- Job: a single part that forms both halves of a hinged box. It ships one 200 mm wafer taped to a film frame.
- Datum: the frame's centre, on its underside.
- Frame: 276 mm across four flats, outside diameter 297, bore 251, 2.5 mm thick. Support and press it only between bore and outside. Side play 0.5 to 1.2 mm each way, no vertical play.
- Wafer: face 0.7 mm above the datum; keep 3 mm clear above it. The tape across the bore's underside must hang free and lift off without suction.
- Fingers must reach the frame's edge.
- Ten boxes stack and locate on each other: 40 N on the lowest, none of it on the wafer.
- Opens flat within 720 x 360 x 35 mm, 20 times. Corner peel 5 to 20 N; shutting push 50 N at most.
- -20 to 55 °C, washed, static-draining. 280 g at most.
- 50,000 a year.

A large, thin box with both halves in one part suits vacuum forming, so it is PET in a static-draining grade, 0.85 mm thick after forming. That comes to about 269 g. A 1.0 mm sheet would come to about 316 g and miss the mass limit by 36 g.

- **Pocket:** 3° walls leave 0.9 mm a side at the frame's foot. The floor is sunk 1.5 mm inside a diameter of 255, clear of the tape. Diagonal channels admit air and fingertips.
- **Clamp:** four pads on the diagonals, where the ring is widest, overlap the frame by 0.3 mm. The lid's recess clears the wafer by 7 mm.
- **Hinge:** a coined web, 0.25 mm thick and 10 mm wide, curls at radius 3.18 mm and strains 3.9%. That is about PET's yield, so its life needs a test.
- **Lock:** eight beads snap about 0.7 mm. At 1.0 mm the peel would be an estimated 16 to 23 N, and might exceed the limit. The 0.85 mm sheet brings the estimate to between 16 x 0.85³ = 9.8 N and 23 x 0.85 = 19.6 N, as stiffness falls with the thickness in stretching and with its cube in bending. The upper end is only just within the limit.
- **Stack:** corner lugs beside the lid's walls pass the load to the base's shoulder and flange.

CAD program (build123d, mm):

```python
"""Clamshell. Lid, hinge and base in one sheet. It is formed lying open, and then its web is coined and folded.

It is drawn 120 degrees open. The origin is the middle of the lid's end of the web; the lid lies flat, inside up,
and the base is tilted up by 60 degrees. The frame's datum is at (0, -80.4, 141.5), 5.5 above the inside face of the base's flange.
"""

import functools
import math
from build123d import *

FRAME_BORE, FRAME_D, FRAME_FLATS, FRAME_T = 251, 297, 276, 2.5
RING_MID = (FRAME_BORE + FRAME_D) / 4
SHEET = 0.85  # after forming; 1.0 would be too heavy, and might peel too hard
WIDTH, FRONT, REAR, FRONT_R, REAR_R = 320, 164, 154, 22, 17
THUMB_R, MOUTH_R, BASE_THUMBS, LID_THUMBS = 10, 2, 123, 96
RIM, RIM_R, RIM_H = 295.5, 32, 11.5
RIM_DRAFT, DRAFT, PAD_DRAFT, STEP_DRAFT = 3, 5, 10, 30
CREST_BLEND, BLEND, FLOOR_BLEND, STEP_BLEND, PLAN_R = 2.5, 2, 1.7, 1.4, 3
BLOCK = 30  # each half is shaped on a block, which is then shelled
RIM_PLAY, SNAP_PLAY, FLANGE_GAP = 0.25, 0.05, 0.1
SNAP, SNAP_H, SNAP_PITCH, SNAP_LENGTH, SNAP_W, SNAP_LEAD, SNAP_HOLD = 1.05, 3.8, 126, 26, 0.4, 25, 35
SHOULDER, SHOULDER_H, SHOULDER_DRAFT = 305, 2.5, 20
SEAT, SEAT_R, SEAT_ROOT_R = FRAME_FLATS + 2.4, 25, 1  # for a film frame 200, with 0.9 a side at the foot of the wall
LAND_H, SOCKET_DEPTH, SOCKET_W = 5.5, 1.8, 17
FLOOR_D, FLOOR_DEPTH, FLOOR_DRAFT = FRAME_BORE + 4, 1.5, 45
DISC_D, CHANNEL_D, CHANNEL_W, CHANNEL_DEPTH = 124, 164, 36, 3.5
WELL_FROM, WELL_TO, WELL_W, WELL_DEPTH = 121, 148, 28, 1.5
ROOF_H = 9.2
RECESS_D, RECESS_DEPTH = 243, 1.5
PAD_W, PAD_ARC = 17, 31
PRELOAD = 0.3  # by which roof and floor give on the bare frame; its tape adds 0.1
PAD_H = SHOULDER_H + FLANGE_GAP + ROOF_H - LAND_H - FRAME_T + PRELOAD
RIB_AT, RIB_LENGTH, RIB_W, RIB_DEPTH = 137.5, 126, 12, 4
LUG_FROM, LUG_R, LUG_DEPTH = 106, 20, 11
OPEN = 120
WEB, WEB_W, WEB_TAPER = 0.25, 10, 0.5  # folded shut it strains 3.9%
BANK_W, BANK_R = 3.4, 1.4
CURL_R = WEB_W / math.pi
BANK_H = 2 * CURL_R - SHEET - SHOULDER_H - FLANGE_GAP
OPEN_R = WEB_W / math.radians(180 - OPEN)
HINGE_LENGTH = WIDTH - 2 * REAR_R
LID_AT = Location((0, WEB_TAPER + REAR, BANK_H + SHEET / 2), 180)
BASE_AT = Pos(0, -WEB_TAPER - REAR, SHEET / 2)
FOLD = Location((0, 0, OPEN_R), (OPEN - 180, 0, 0)) * Pos(0, 0, -OPEN_R)


def tan(degrees):
    return math.tan(math.radians(degrees))


def drafted(outline, z, height, angle):
    """The outline drawn up or down from the level z, narrowing by the angle."""
    with BuildPart() as form:
        extrude(Pos(0, 0, z) * outline.sketch, height, dir=(0, 0, 1))
    start = Plane((0, 0, z), z_dir=(0, 0, height))
    return [s.draft(s.faces().filter_by(Plane.XY, reverse=True), start, angle) for s in form.solids()]


def level(edges, z):
    """The edges that lie on the level z."""
    return edges.filter_by_position(Axis.Z, z - 0.001, z + 0.001)


def emboss(body, outline, z, height, angle, blend, far_blend=None):
    """Raises or sinks a drafted form on the level z, and blends both edges of its wall."""
    add(drafted(outline, z, height, angle), mode=Mode.ADD if height > 0 else Mode.SUBTRACT)
    edges = body.edges(Select.LAST)
    far = level(edges, z + height)
    fillet(edges - far, blend)
    fillet(far, far_blend or blend)


def skin(half):
    """Shells the block, open at its sides and bottom, to one sheet."""
    offset(amount=-SHEET, openings=half.faces().filter_by(lambda face: min(v.Z for v in face.vertices()) < 1 - BLOCK))


def flange(rear, thumbs):
    """Trimmed outline of one half, with two thumb notches in its front edge."""
    with BuildSketch() as outline:
        with Locations((0, (rear - FRONT) / 2)):
            Rectangle(WIDTH, FRONT + rear)
        fillet(outline.vertices().group_by(Axis.Y)[0], FRONT_R)
        fillet(outline.vertices().group_by(Axis.Y)[-1], REAR_R)
        with GridLocations(2 * thumbs, 0, 2, 1), Locations((0, -FRONT)):
            Circle(THUMB_R, mode=Mode.SUBTRACT)
        fillet(outline.vertices().filter_by(lambda v: abs(math.hypot(abs(v.X) - thumbs, v.Y + FRONT) - THUMB_R) < 0.01), MOUTH_R)
    return outline.sketch


def corner_ells(width):
    """Four round-ended Ls in the corners: the stacking lugs, or their sockets."""
    with BuildSketch() as ell:
        with BuildLine():
            FilletPolyline((RIB_AT, LUG_FROM), (RIB_AT, RIB_AT), (LUG_FROM, RIB_AT), radius=LUG_R)
            offset(amount=width / 2)
        make_face()
    with BuildSketch() as ells:
        with PolarLocations(0, 4):
            add(ell.sketch)
    return ells


def snap_beads(grow):
    """The beads, over the level of the shoulder: a long ramp above leads the lid on, and a steep one below holds it."""
    crest, depth = RIM / 2 - SNAP_H * tan(RIM_DRAFT) + SNAP + grow, 1.25 * SNAP
    lead, hold = depth / tan(SNAP_LEAD), depth / tan(SNAP_HOLD)
    with BuildPart() as bead:
        with BuildSketch(Plane.YZ):
            Rectangle(SNAP_LENGTH, SNAP_W)
        with BuildSketch(Plane.YZ.offset(-depth)), Locations((0, (lead - hold) / 2)):
            Rectangle(SNAP_LENGTH + 2 * lead, SNAP_W + lead + hold)
        loft(ruled=True)
    with BuildPart() as beads:
        with Locations((0, 0, SNAP_H)), PolarLocations(crest, 4), GridLocations(0, SNAP_PITCH, 1, 2):
            add(bead.part)
    return beads.part


def pocket_floor():
    """The relief that the base keeps under its seat."""
    with BuildPart() as floor:
        Box(WIDTH, WIDTH, 2 * LAND_H)

        # From below, the corner ledges are sockets for the next box's lugs
        emboss(floor, corner_ells(SOCKET_W), LAND_H, SOCKET_DEPTH, STEP_DRAFT, FLOOR_BLEND)

        # The frame lies on the land, and tape and wafer hang free over the sunk middle
        with BuildSketch(mode=Mode.PRIVATE) as middle:
            Circle(FLOOR_D / 2)
        emboss(floor, middle, LAND_H, -FLOOR_DEPTH, FLOOR_DRAFT, CREST_BLEND)

        # Channels let air under the tape
        with BuildSketch(mode=Mode.PRIVATE) as channels:
            Circle(CHANNEL_D / 2)
            with PolarLocations(0, 2, 45, 180):
                SlotCenterToCenter(2 * WELL_TO, CHANNEL_W)
            fillet(channels.vertices().sort_by_distance((0, 0))[:8], PLAN_R)
            Circle(DISC_D / 2, mode=Mode.SUBTRACT)
        emboss(floor, channels, LAND_H, -CHANNEL_DEPTH, STEP_DRAFT, FLOOR_BLEND)

        # Finger wells under the frame; they end short of the bench, so that a stack bears on the flange
        with BuildSketch(mode=Mode.PRIVATE) as wells:
            with PolarLocations((WELL_FROM + WELL_TO) / 2, 4, 45):
                SlotCenterToCenter(WELL_TO - WELL_FROM, WELL_W)
        emboss(floor, wells, LAND_H - CHANNEL_DEPTH, -WELL_DEPTH, STEP_DRAFT, STEP_BLEND)
    return floor.part


@functools.cache
def base_half():
    with BuildPart() as base:
        extrude(flange(REAR, BASE_THUMBS), -BLOCK)
        with BuildSketch(mode=Mode.PRIVATE) as shoulder:
            RectangleRounded(SHOULDER, SHOULDER, RIM_R + (SHOULDER - RIM) / 2)
        emboss(base, shoulder, 0, SHOULDER_H, SHOULDER_DRAFT, BLEND, STEP_BLEND)
        with BuildSketch(mode=Mode.PRIVATE) as rim:
            RectangleRounded(RIM, RIM, RIM_R)
        emboss(base, rim, SHOULDER_H, RIM_H - SHOULDER_H, RIM_DRAFT, BLEND, CREST_BLEND)

        # The seat's wall locates the frame's flats, and rises straight to the rim's crest
        with BuildSketch(mode=Mode.PRIVATE) as seat:
            RectangleRounded(SEAT, SEAT, SEAT_R)
        add(drafted(seat, RIM_H, -RIM_H, RIM_DRAFT)[0] - pocket_floor(), mode=Mode.SUBTRACT)
        edges = base.edges(Select.LAST)
        fillet(level(edges, RIM_H), CREST_BLEND)
        fillet(edges - level(edges, RIM_H), SEAT_ROOT_R)

        # The sheet, with its hollow snap beads
        block, on_shoulder = base.part, Pos(0, 0, SHOULDER_H)
        skin(base)
        add(on_shoulder * snap_beads(0) - block)
        add(on_shoulder * snap_beads(-SHEET), mode=Mode.SUBTRACT)
    return base.part


@functools.cache
def lid_half():
    with BuildPart() as lid:
        extrude(flange(REAR - BANK_W, LID_THUMBS), -BLOCK)
        with BuildSketch(mode=Mode.PRIVATE) as cavity:
            RectangleRounded(RIM + 2 * RIM_PLAY, RIM + 2 * RIM_PLAY, RIM_R + RIM_PLAY)
        emboss(lid, cavity, 0, -ROOF_H, RIM_DRAFT, BLEND)

        # Room over a wafer 200
        with BuildSketch(mode=Mode.PRIVATE) as recess:
            Circle(RECESS_D / 2)
        emboss(lid, recess, -ROOF_H, -RECESS_DEPTH, STEP_DRAFT, STEP_BLEND)

        # The pads press the frame onto the base's land
        with BuildSketch(mode=Mode.PRIVATE) as pads:
            with BuildLine(mode=Mode.PRIVATE):
                arc = CenterArc((0, 0), RING_MID, 45 - PAD_ARC / 2, PAD_ARC)
            with PolarLocations(0, 4):
                SlotArc(arc, PAD_W)
        emboss(lid, pads, -ROOF_H, PAD_H, PAD_DRAFT, BLEND)

        # Stiffening ribs along the sides, stacking lugs in the corners
        with BuildSketch(mode=Mode.PRIVATE) as ribs:
            with PolarLocations(RIB_AT, 4):
                SlotOverall(RIB_LENGTH, RIB_W, rotation=90)
        emboss(lid, ribs, -ROOF_H, -RIB_DEPTH, DRAFT, BLEND)
        emboss(lid, corner_ells(RIB_W), -ROOF_H, -LUG_DEPTH, DRAFT, BLEND)

        # The sheet, with its snap grooves
        block, turned_over = lid.part, Location((0, 0, FLANGE_GAP), (180, 0, 0))
        skin(lid)
        add(turned_over * snap_beads(SNAP_PLAY + SHEET) & block)
        add(turned_over * snap_beads(SNAP_PLAY), mode=Mode.SUBTRACT)
    return lid.part


def bank(length):
    """The step that rises from the web to the lid's flange."""
    foot, top = (BANK_W / 2 + side * BANK_H / 2 * tan(STEP_DRAFT) for side in (-1, 1))
    with BuildPart() as step:
        with BuildSketch(Plane.YZ.shift_origin((0, WEB_TAPER, 0))):
            with BuildLine():
                FilletPolyline((0, 0), (foot, 0), (top, BANK_H), (BANK_W, BANK_H), radius=BANK_R)
            trace(line_width=SHEET)
        extrude(amount=length / 2, both=True)
    return step.part


with BuildPart() as clamshell:
    with BuildSketch(Plane.XZ):
        Rectangle(HINGE_LENGTH, WEB)
    revolve(axis=Axis((0, 0, OPEN_R), (-1, 0, 0)), revolution_arc=180 - OPEN)
    with BuildSketch(Plane.YZ, FOLD * Rot(0, 0, 180) * Plane.YZ.location):
        Polygon((0, WEB / 2), (0, -WEB / 2), (WEB_TAPER, -SHEET / 2), (WEB_TAPER, SHEET / 2), align=None)
    extrude(amount=HINGE_LENGTH / 2, both=True)
    add([bank(HINGE_LENGTH), LID_AT * lid_half(), FOLD * BASE_AT * base_half()])

result = clamshell.part
```
